- Bolt on the rear end of a lock's key plug. Turned half round, it holds a flush handle down.
- Datum: the plug's axis. Zero degrees is the unlocked direction; it locks clockwise, seen from the front.
- Drive: 5 mm square with 1 mm corners, held by an M3 screw and an 8 mm washer.
- The plug turns in a barrel whose bore is 12.25 mm at its widest. This part, behind the barrel, keeps the plug from being drawn out at the front.
- A fixed lug, from 75 to 105 degrees anticlockwise and 6.6 to 8.4 mm radius, must stop it at both ends of a 180 degree turn.
- On the way it passes a wall 11.9 mm from the axis.
- At 180 degrees it goes behind a fixed nose that begins 9.9 mm out. A pull on the handle loads it there with 165 N, square to its face.
- Key torque on the stops: 1 N m.
- It may get wet. 100,000 a year.

Reach is squeezed from both sides: the arm must pass the wall yet lie behind the nose. At 11.4 mm it clears the one by 0.5 mm and overlaps the other by 1.5 mm.

The lug takes 30 degrees, so a notch of 210 degrees in the 16 mm hub leaves the half turn. The notch stops at 6.3 mm radius, inside the lug. On the stops, 1 N m is only 137 N.

Bending decides the steel. With the load at the tip, 165 N x 9.8 mm acts beside the square hole, where 7 mm of the 2 mm plate is left: about 350 MPa, if the washer gives no help. That is the yield of plain structural steel. C45 tempered to 30 HRC has about twice that.

It is pierced and blanked flat in a compound die, hardened, then zinc plated. The arm is 9 mm wide with 1 mm corners, and the square has 0.15 mm of play.

CAD program (FreeCAD, mm):

```python
"""Tail, drawn unlocked: its arm points along +X, which is zero degrees, and +Z is the front. The ends of its notch meet the fixed lug"""

import math

import FreeCAD as App
import Part
from FreeCAD import Vector

KEYED = 0.15
BARREL_BORE = 12.25
LUG_ANGLES, KEY_TURN = (75, 105), 180
TAIL_T, TAIL_W, TAIL_HUB, TAIL_REACH, TAIL_SQUARE = 2, 9, 16, 11.4, 5


def sector(first, last):
    """A wedge about the origin between two angles."""
    wedge = Part.makeCylinder(30, TAIL_T, Vector(0, 0, 0), Vector(0, 0, 1), last - first)
    return wedge.rotated(Vector(0, 0, 0), Vector(0, 0, 1), first)


def upright_edges(shape):
    """The edges that run from the back to the front."""
    return [e for e in shape.Edges if abs(e.Vertexes[0].Z - e.Vertexes[-1].Z) > TAIL_T / 2]


# The arm, with a round tip about the origin
corner_x = math.sqrt(TAIL_REACH**2 - (TAIL_W / 2) ** 2)
root_low = Vector(0, -TAIL_W / 2, 0)
tip_low = Vector(corner_x, -TAIL_W / 2, 0)
tip_high = Vector(corner_x, TAIL_W / 2, 0)
root_high = Vector(0, TAIL_W / 2, 0)
outline = Part.Wire([
    Part.LineSegment(root_low, tip_low).toShape(),
    Part.Arc(tip_low, Vector(TAIL_REACH, 0, 0), tip_high).toShape(),
    Part.LineSegment(tip_high, root_high).toShape(),
    Part.LineSegment(root_high, root_low).toShape(),
])
arm = Part.Face(outline).extrude(Vector(0, 0, TAIL_T))
arm = arm.makeFillet(1, [e for e in upright_edges(arm) if e.CenterOfMass.x > corner_x / 2])

side = TAIL_SQUARE + KEYED
square = Part.makeBox(side, side, TAIL_T, Vector(-side / 2, -side / 2, 0))
square = square.makeFillet(1, upright_edges(square))

hub = Part.makeCylinder(TAIL_HUB / 2, TAIL_T)
hub = hub.cut(sector(LUG_ANGLES[0], LUG_ANGLES[1] + KEY_TURN))
barrel_disc = Part.makeCylinder(BARREL_BORE / 2 + 0.15, TAIL_T)

result = hub.multiFuse([barrel_disc, arm]).cut(square).removeSplitter()
Part.show(result)
```
